An oil tank, 1,028 by 405 mm outside, still lacks two adjoining walls: one long, one end. Datum: their shared outside corner, at the top of the floor. Seen from outside, facing the long wall, this corner is at its right-hand end. The lid's underside is 363 mm up. The two opposite walls exist, 3 mm thick: the long one runs the full 1,028, and the end one stops 3 mm short of your long wall's outer face.

Fittings to take, as distance from the corner and height:
- long wall: a cleaning opening of 140 mm at 125, 182, with a 200 mm ring welded round it, and a level glass at 902, 292;
- end wall: suction at 68, 38 and inlet from the reserve tank at 330, 32.

Glass, suction and inlet sit in welded bosses with 42 mm spigots. Oil stands up to the glass. 40 a year.

One folded sheet makes both walls, so the corner beside the cleaning opening and the suction is a bend and not a weld that could leak. The head of oil is under 300 mm, only about 2.5 kPa. Sheet of 3 mm is chosen for clean, tight welding and to match the walls it meets.

The long leg is 1,028 mm and covers the edge of the existing end wall. The short leg is 402 mm and butts against the inside of the existing long wall. Both remaining corners can be welded from outside. The sheet is 363 mm high throughout.

The bend has a 4 mm inside radius, and the 200 mm ring stays 25 mm from the corner, on flat metal. Boss holes are 42.3 mm, a slip fit for the spigots. All four openings are laser cut in the flat S235 blank before folding.

CAD program (build123d, mm):

```python
"""Rear tank far: a long wall and an end wall in one folded sheet.

The datum corner is at x = -90, y = 520, z = 0, with z = 0 at the top of the floor. From it the long wall runs toward +x
and the end wall toward -y. Heights in the constants are 408 more than those above the floor.
"""

from math import acos, atan2, cos, degrees, dist, radians, sin
from build123d import *

DECK_LENGTH = 2000
DECK_WIDTH = 1100
DECK_TOP = 400
DECK_FOOT_T = 8
REAR_TANK = (-90, 938, 115, 520, 775)
TANK_T = 3
TANK_BEND = 4
TANK_LID_T = 4
TANK_FLOOR_T = DECK_FOOT_T
REAR_INLET = (190, 440)
SUCTION = (452, 446)
TANK_BOSS = (50, 15, 42)
LEVEL_GLASS = (812, 700)
REAR_HATCH = (35, 590)
HATCH = (200, 140, 10)


def polar(r, angle, centre=(0, 0)):
    return (centre[0] + r * cos(radians(angle)), centre[1] + r * sin(radians(angle)))


UP = (Align.CENTER, Align.CENTER, Align.MIN)
SLIP = 0.3  # play of a tube in the cut hole that it is welded into


def wrapped(*corners):
    """A face whose outline runs anticlockwise through corners (x, y) and round circles (x, y, r); a negative r is hollow."""
    circles = [(*c, 0)[:3] for c in corners]
    normals = [degrees(atan2(b[1] - a[1], b[0] - a[0]) - acos((a[2] - b[2]) / dist(a[:2], b[:2]))) for a,
               b in zip(circles, circles[1:] + circles[:1])]
    edges = []
    for k, (x, y, r) in enumerate(circles):
        come, go, after = normals[k - 1], normals[k], circles[(k + 1) % len(circles)]
        if r:
            sweep_angle = (go - come) % 360 if r > 0 else -((come - go) % 360)
            edges.append(Edge.make_three_point_arc(*(polar(r, come + sweep_angle * f, (x, y)) for f in (0, 0.5, 1))))
        edges.append(Edge.make_line(polar(r, go, (x, y)), polar(after[2], go, after[:2])))
    return Face(Wire(edges))


def folded(line, t, r):
    """The section of a sheet, t thick, along a middle line, with bends of inside radius r."""
    ways = [degrees(atan2(b[1] - a[1], b[0] - a[0])) for a, b in zip(line, line[1:])]
    right, left = [polar(t / 2, ways[0] - 90, line[0])], [polar(t / 2, ways[0] + 90, line[0])]
    for corner, come, go in zip(line[1:], ways, ways[1:]):
        turn = (go - come + 180) % 360 - 180
        centre = polar((r + t / 2) / cos(radians(turn / 2)), come + turn / 2 + (90 if turn > 0 else -90), corner)
        right.append((*centre, r + t if turn > 0 else -r))
        left.append((*centre, -r if turn > 0 else r + t))
    return wrapped(*right, polar(t / 2, ways[-1] - 90, line[-1]), polar(t / 2, ways[-1] + 90, line[-1]), *left[::-1])


def round_bar(d, start, end, plane=Plane.XY, mode=Mode.ADD):
    """A round feature along the plane's normal."""
    with Locations(plane.offset(min(start, end))):
        Cylinder(d / 2, abs(end - start), align=UP, mode=mode)


def along_x(y=0, z=0):
    return Plane((0, y, z), x_dir=(0, 1, 0), z_dir=(1, 0, 0))


def along_y(x=0, z=0):
    return Plane((x, 0, z), x_dir=(0, 0, 1), z_dir=(0, 1, 0))


WALL_FOOT = DECK_TOP + TANK_FLOOR_T


def wall_line(tank, near):
    """The middle line of a tank's near and rear walls, or of its far and front walls."""
    x0, x1, y0, y1, _ = tank
    h = TANK_T / 2
    return [(x0, y0 + h), (x1 - h, y0 + h), (x1 - h, y1 - TANK_T)] if near else [(x1, y1 - h), (x0 + h, y1 - h), (x0 + h, y0 + TANK_T)]


def wall_height(tank):
    return tank[4] - TANK_LID_T - WALL_FOOT


BOSS_HOLE = TANK_BOSS[2] + SLIP
tank = REAR_TANK
near = False
side_holes = [(*LEVEL_GLASS, BOSS_HOLE), (*REAR_HATCH, HATCH[1])]
end_holes = [(*REAR_INLET, BOSS_HOLE), (*SUCTION, BOSS_HOLE)]

with BuildPart() as wall:
    extrude(folded(wall_line(tank, near), TANK_T, TANK_BEND), wall_height(tank), dir=(0, 0, 1))
    for x, z, d in side_holes:
        round_bar(d, -DECK_WIDTH, DECK_WIDTH, along_y(x, z - WALL_FOOT), Mode.SUBTRACT)
    for y, z, d in end_holes:
        round_bar(d, -DECK_LENGTH, DECK_LENGTH, along_x(y, z - WALL_FOOT), Mode.SUBTRACT)

result = wall.part
```
